- Bottom block of an electric cylinder. It passes the leg's thrust round a belt pulley to the joint below.
- Datum: the leg's axis, at the joint's face; x toward the motor.
- Below: a yoke 62 mm square with a pilot 18.95 × 2.5 mm. Its four M6 screws on a 50 mm square reach 6 mm in.
- Above, at z = 39: a drive plate with a round pilot 59.9 × 1.5 mm and M5 threads at x = −12 and 10.5, y = ±32.5. Under it hang four M5 screw heads, 8.5 mm across and 5 mm high, at x = ±28, y = ±42.
- Inside: a pulley 55 mm across its flanges, z = 8.5 to 33.5. Below it are a 16 mm washer down to z = 7.3 and a screw head down to z = 3.3.
- The belt leaves toward +x. A guard's two ends, 56.4 mm apart outside, reach in to x = 12.
- Thrust 7 kN either way. Fingers must not reach the pulley.
- 120 a year.

The thrust has to pass round the pulley, and one side must stay open for the belt. So this is a C-shaped wall on a floor. I mill it from solid S235, because the pilots above and below must share one axis.

The pocket is 60 mm, which clears the pulley by 2.5 mm and takes the drive plate's pilot. The mouth is 57 mm wide and the walls end at x = 15, so the guard's ends lie 3 mm inside them. The open side puts the wall's centre 18 mm off the axis. Direct load and bending together still give only about 20 MPa.

The floor is 7 mm, enough for the yoke's screws, and its bore goes right through, because the pulley's screw head hangs in it. M5 screws rise through the walls from counterbores below. Those reach right out to the 74 mm walls' faces, so the floor is 82 mm wide. The walls can't be as wide, because they clear the screw heads under the drive plate by only 0.75 mm. The screw holes leave just over 1 mm to the mouth.

The model, in build123d:

```python
"""Belt housing."""

from functools import cache
from build123d import *

PITCH = {3: 0.5, 4: 0.7, 5: 0.8, 6: 1, 8: 1.25, 12: 1.75}
CLEAR = {3: 3.4, 4: 4.5, 5: 5.5, 6: 6.6, 8: 9, 12: 13.5}
LEAD_IN = 0.5  # chamfer at the mouth of the bore for the yoke's pilot
YOKE_BOLTS = 50
YOKE_PILOT = 19
BLOCK_L = 70  # housing along x
HOUSING_W, HOUSING_FLOOR, HOUSING_H, HOUSING_WALL_END, HOUSING_R = 74, 7, 39, 15, 3
HOUSING_FLOOR_W, HOUSING_TAP = 82, 8
HOUSING_POCKET, HOUSING_MOUTH = 60, 57
HOUSING_BOLT_X, HOUSING_BOLT_Y, HOUSING_CBORE, HOUSING_CBORE_H = (-12, 10.5), 32.5, 9, 6


def grid(x, y):
    return [(i * x / 2, j * y / 2) for i in (-1, 1) for j in (-1, 1)]


def revolved(*outline):
    """A turned body about z from (diameter, z) corners."""
    with BuildPart() as body:
        with BuildSketch(Plane.XZ):
            Polygon(*[(d / 2, z) for d, z in outline], align=None)
        revolve(axis=Axis.Z)
    return body.part


@cache
def blind_thread(d, depth):
    """The room of a tapped hole that runs down from z = 0, with the drill's run-on and point."""
    core, drilled = d - PITCH[d], depth + 3 * PITCH[d]
    return revolved((0, 0), (d, 0), (d, -depth), (core, -depth), (core, -drilled), (0, -drilled - 0.3 * core))


@cache
def countersink(d):
    """The room of a lead-in on a bore that runs down from z = 0."""
    return revolved((0, 0), (d + 2 * LEAD_IN, 0), (d, -LEAD_IN), (0, -LEAD_IN))


HOUSING_BOLTS = [(x, j * HOUSING_BOLT_Y) for x in HOUSING_BOLT_X for j in (-1, 1)]
YOKE_TAPS = grid(YOKE_BOLTS, YOKE_BOLTS)

tapped, mouth = blind_thread(6, HOUSING_TAP), countersink(YOKE_PILOT)
with BuildPart() as housing:
    with BuildSketch():
        RectangleRounded(BLOCK_L, HOUSING_FLOOR_W, HOUSING_R)
    extrude(amount=HOUSING_FLOOR)
    with BuildSketch():
        RectangleRounded(BLOCK_L, HOUSING_W, HOUSING_R)
    extrude(amount=HOUSING_H)
    with BuildSketch(Plane.XY.offset(HOUSING_FLOOR)):  # room for the pulley, open toward the motor
        Circle(HOUSING_POCKET / 2)
        Rectangle(BLOCK_L, HOUSING_MOUTH, align=(Align.MIN, Align.CENTER))
        with Locations((HOUSING_WALL_END, 0)):
            Rectangle(BLOCK_L, 2 * HOUSING_W, align=(Align.MIN, Align.CENTER))
    extrude(amount=HOUSING_H, mode=Mode.SUBTRACT)
    Hole(YOKE_PILOT / 2)
    with Locations(Plane.YX):
        add(mouth, mode=Mode.SUBTRACT)
    with Locations(*[Location((x, y, 0), (180, 0, 0)) for x, y in YOKE_TAPS]):
        add(tapped, mode=Mode.SUBTRACT)
    with Locations(*[Location((x, y, 0), (180, 0, 0)) for x, y in HOUSING_BOLTS]):
        CounterBoreHole(CLEAR[5] / 2, HOUSING_CBORE / 2, HOUSING_CBORE_H)

result = housing.part
```
